A pair of plates, of which this is the far one, ties a prosthetic finger's pivots together so that its drive doesn't load the plastic round it. From the root axis, a 4.9 mm sleeve, the others lie at these x (ahead) and z (up) in mm: a link pivot at 4.60, 3.86 and a stop pin at -3.50, -6.06, both with 2 mm necks that must end flush outside; a 3 mm screw at -6.50, -11.26; and a 4 mm fulcrum pin at -14.50, -43.00. Together the pair takes up to 250 N of tension between root and fulcrum. Push links swing in the same layer, and with the hand pulled hard shut their edge comes to 2.8 mm behind the screw's axis. The layer is 1.6 mm thick, and sweat gets in. Twenty of this hand are wanted each year.

The weakest place is at the 3 mm screw, where the passing push link leaves little room. The plate is 5.4 mm wide there, and its outline is set 0.2 mm forward of the hole, which keeps about 0.3 mm clear of the link. Beside the 3.2 mm hole remain 2.2 mm of steel, so half of the tension gives 125 / (2.2 × 1.5) = 38 MPa. Stainless 304 in 1.5 mm sheet carries that and stands sweat; the bending that comes on top is still to be tested.

From the screw the strip runs a little behind the straight line to the fulcrum and widens to a radius of 4 mm there and at the root.

The blank is laser-cut, and its five holes are reamed in one jig, since their spacing sets how freely the linkage runs. The two 2 mm holes are countersunk 0.5 mm deep on the outer face for peened ends. That makes the plate handed.

CAD program (build123d, mm):

```python
"""Far anchor plate. The origin is on the root axis and X points ahead, but up is -Y; the outer face is at Z = 1.5."""

from math import acos, atan2, cos, degrees, dist, radians, sin
from build123d import *

def polar(r, angle, at=(0, 0)):
    return at[0] + r * cos(radians(angle)), at[1] + r * sin(radians(angle))


def bearing(a, b):
    return degrees(atan2(b[1] - a[1], b[0] - a[0]))


PIVOT_HOLE = 3.2
PIN_PLAY = 0.05
SLEEVE_D = 4.9
LEAD = 0.4  # lead-in and edge chamfers
THIN_SHEET = 1.5
ANCHOR_RIVET = (2.8, 2)
RIVET_SINK = 0.5  # depth of the countersinks that its ends are peened into
NECK_L = 13
NECK_LEAN = 30
PIVOT_A = (0, 0)
PIVOT_D = polar(6, 40)  # root of the inner link
PIVOT_E = polar(NECK_L, 270 - NECK_LEAN)
STOP_PIN_R = 7
FULCRUM = (-14.5, -43)
FULCRUM_D = 4
LEVER_R = 4
ANCHOR_SET = 0.2  # at E the anchor plates stand forward of their hole, clear of the push links
ANCHOR = [(PIVOT_D, 2.8), (PIVOT_A, 4), (polar(ANCHOR_SET, -NECK_LEAN, PIVOT_E), 2.7), ((-11, -24), 2.5), ((-12.6, -35), 2.4), (FULCRUM, LEVER_R)]  # centres and radii


def outline(*points, mode=Mode.ADD):
    """A polygon through the points, for the sketch in hand."""
    turn = sum(a[0] * b[1] - b[0] * a[1] for a, b in zip(points, points[1:] + points[:1]))
    with BuildSketch() as shape:
        Polygon(*(points if turn > 0 else points[::-1]), align=None)
    add(shape.sketch, mode=mode)


def strip(*rounds):
    """Circles, each a centre and a radius, and the tangents from one to the next, for the sketch in hand."""
    with BuildSketch() as shape:
        for centre, r in rounds:
            with Locations(centre):
                Circle(r)
        for (a, ra), (b, rb) in zip(rounds, rounds[1:]):
            way, lean = bearing(a, b), degrees(acos((ra - rb) / dist(a, b)))
            outline(polar(ra, way - lean, a), polar(rb, way - lean, b), polar(rb, way + lean, b), polar(ra, way + lean, a))
    add(shape.sketch)


def pierce(holes):
    """Round holes, each a centre and a diameter, through the sketch in hand."""
    with BuildSketch() as rounds:
        for centre, d in holes:
            with Locations(centre):
                Circle(d / 2)
    add(rounds.sketch, mode=Mode.SUBTRACT)


def drilled(plane, points, d, depth, mouth=0, mouth_depth=0):
    """Cutters for holes that go in behind the plane, with a conical mouth or a counterbore."""
    r, rim = d / 2, (mouth or d + 2 * LEAD) / 2
    step = [(rim, -mouth_depth), (r, -mouth_depth)] if mouth_depth else [(r, r - rim)]
    with BuildPart() as cutter:
        with BuildSketch(Plane.XZ):
            Polygon((0, 0), (0, -depth), (r, -depth), *step[::-1], (rim, 0), align=None)
        revolve(axis=Axis.Z)
    return [plane.location * Pos(*p) * cutter.part for p in points]


STOP_PIN = polar(STOP_PIN_R, 270 - NECK_LEAN)
STEEL_BORE = SLEEVE_D + PIN_PLAY
ANCHOR_HOLES = [(PIVOT_A, STEEL_BORE), (PIVOT_E, PIVOT_HOLE), (FULCRUM, FULCRUM_D + PIN_PLAY)]
ANCHOR_RIVET_HOLES = [(p, ANCHOR_RIVET[1]) for p in (PIVOT_D, STOP_PIN)]


def rivet_holes(holes):
    """Cutters for the holes of a thin plate that take rivets, countersunk on its outer face."""
    return [cutter for centre, d in holes for cutter in drilled(Plane.XY.offset(THIN_SHEET), [centre], d, THIN_SHEET, d + 2 * RIVET_SINK)]


def make_anchor_plate():  # two of them tie A, D and the fulcrum together, so that the drive's forces close in steel
    with BuildPart() as plate:
        with BuildSketch():
            strip(*ANCHOR)
            pierce(ANCHOR_HOLES)
        extrude(amount=THIN_SHEET)
        add(rivet_holes(ANCHOR_RIVET_HOLES), mode=Mode.SUBTRACT)
    return plate.part


result = mirror(make_anchor_plate(), about=Plane.XZ)
```
